Two antennas stand in line on top of a round drone fuselage, 130 mm in outside diameter with a 2 mm wall. They need a flat, watertight seat there, because their own feet are flat.

Take the rear antenna's axis as datum: the front one stands 30 mm ahead, and both point straight up. The rear one is a rod, 176 mm long and 30 g, with a foot of 14 mm; the front one is a stub with a foot of 13 mm. Each has an M6 x 0.75 stud, 10 mm long, that passes through a 6.5 mm hole in the tube. A sealing washer, 13 mm across and 0.8 mm thick when squeezed, lies under each foot. A nut 3.2 mm high goes on from inside the tube.

The launch gives 6.4 g aft; rain, salt spray and slipstream do the rest. One per aircraft, 30 a year.

The stud sets the height. Of its 10 mm, the washer takes 0.8, the tube wall 2 and the nut 3.2, so at most 4 mm are left for the seat and the glue. I make the seat 2 mm high over the tube's crown, and the nut gets its full thread.

One piece serves both antennas, so their seats are level with each other. It is a slot shape, 24 mm wide and 54 mm long. After a 1 mm rounding the flat is still 22 mm wide, well over the 14 mm foot. Its underside is hollowed to a diameter of 130.2 mm, which leaves 0.1 mm for adhesive on the tube.

At launch the rod pulls with 0.03 x 62.5 = 1.9 N at about 88 mm, or 0.17 N m, which the clamped foot takes easily. A curved underside with a flat top suits printed nylon, and 30 a year don't pay for a mould. It is painted.

The model, in CadQuery:

```python
"""Antenna base. The origin lies on the fuselage's axis, y points ahead and z up; the rear antenna stands at y = 610."""

import cadquery as cq

GLUE = 0.1  # bond line
BODY_R = 65
BODY_FRONT = 678
MAST_Y = 610
SHORT_MAST_Y = 640
ANTENNA_HOLE = 6.5
BASE_WIDTH = 24
BASE_T = 2

body = cq.Workplane("XZ").circle(BODY_R + GLUE).extrude(-BODY_FRONT)

result = (
    cq.Workplane("XY", origin=(0, 0, BODY_R + BASE_T))
    .center(0, (MAST_Y + SHORT_MAST_Y) / 2)
    .slot2D(SHORT_MAST_Y - MAST_Y + BASE_WIDTH, BASE_WIDTH, 90)
    .extrude(-2 * BASE_T)
    .faces(">Z")
    .edges()
    .fillet(1)
    .cut(body)
    .faces(">Z")
    .workplane(origin=(0, 0, BODY_R + BASE_T))
    .pushPoints([(0, MAST_Y), (0, SHORT_MAST_Y)])
    .hole(ANTENNA_HOLE)
)
```
